- The gripping face of a robot's finger; two fingers close on a workpiece between them.
- Datum: the finger's tip and the middle of its width.
- It covers the finger's inner face, 28 mm wide, from the tip to 30 mm below it. The finger will be cut to fit the pad's back.
- Workpieces are metal, 45 to 55 mm across, flat-sided or round, up to 1.5 kg. Round ones lie across the finger and must find the same place each time.
- Each finger presses with 140 N.
- Faces are wet with coolant and must not be marked.
- 16,000 a year.

Wet metal held without marks asks for rubber, and NBR stands up to coolant and oil. The pad is compression moulded; the mould parts along its back.

It is 28 × 30 mm and 1.5 mm thick, kept thin so that the part moves little under load. Across the middle runs a vee, 20 mm wide and 4 mm deep. A 50 mm bar rests on its flanks and sinks in by 2.1 mm. A 55 mm bar is too large to touch the flanks. It rests on the vee's two edges and sinks in by 1.9 mm.

The vee's width is what centres them. In a vee 10 mm wide and 3 mm deep, a 50 mm bar meets the edges at a slope of 5 / 24.5 = 0.20 and a 55 mm bar at 5 / 27.0 = 0.185, no more than the wet friction of 0.2: they stay where the fingers catch them. Bars of 45 to 55 mm meet the wider vee at 0.39 or more in the middle, but at less when caught beside it: a 55 mm bar that is 4 mm off touches one edge at 6 / 26.8 = 0.22. With a friction of 0.2, bars caught up to 4 mm off so slide to the middle; with more friction they must be caught closer to it. A trial with wet bars, caught off the middle, must show it.

Flat work bears on the two lands beside the vee, 28 × 10 mm together, at 140 / 280 = 0.5 MPa. With a wet friction of 0.2 the pair holds 2 × 0.2 × 140 = 56 N, against 15 N of weight. The back follows the front's shape, so the rubber keeps its depth through the vee. The cut for it leaves 3.4 mm of the finger behind the vee. Flat work held by the very tip bends it there with 140 × 15 / (28 × 3.4² / 6) = 39 MPa, which an aluminium finger bears easily.

The part in build123d (millimetres):

```python
"""Finger pad. The finger's tip lies at z = 52, the middle of its width at x = 0; the gripping face lies at y = 6 and looks to -y."""

from build123d import *

FINGER_W = 28
FINGER_L = 52
FINGER_T = 9
FINGER_OUT = 15
PAD_T, PAD_L, VEE_W, VEE_DEPTH = 1.5, 30, 20, 4  # the finger's rubber pad, with a vee wide enough to centre round work


def outline(corners, plane=Plane.XY):
    """A closed outline. A corner's third number is its chamfer or, if negative, its radius."""
    if sum(a[0] * b[1] - b[0] * a[1] for a, b in zip(corners, corners[1:] + corners[:1])) < 0:
        corners = corners[::-1]
    with BuildSketch(plane) as sketch:
        Polygon(*[c[:2] for c in corners], align=None)
        for x, y, size in (c for c in corners if len(c) == 3):
            corner = sketch.vertices().sort_by_distance((x, y, 0))[0]
            if size > 0:
                chamfer(corner, size)
            else:
                fillet(corner, -size)
    return sketch.sketch


def pad_face(depth):
    """The gripping face from the finger's tip down, in (y, z); with a depth, so far behind it."""
    y, middle = FINGER_OUT - FINGER_T + depth, FINGER_L - PAD_L / 2
    return [(y, FINGER_L), (y, middle + VEE_W / 2), (y + VEE_DEPTH, middle), (y, middle - VEE_W / 2), (y, FINGER_L - PAD_L)]


with BuildPart() as part:
    extrude(outline(pad_face(0) + pad_face(PAD_T)[::-1], Plane.YZ), FINGER_W / 2, both=True)

result = part.part
```
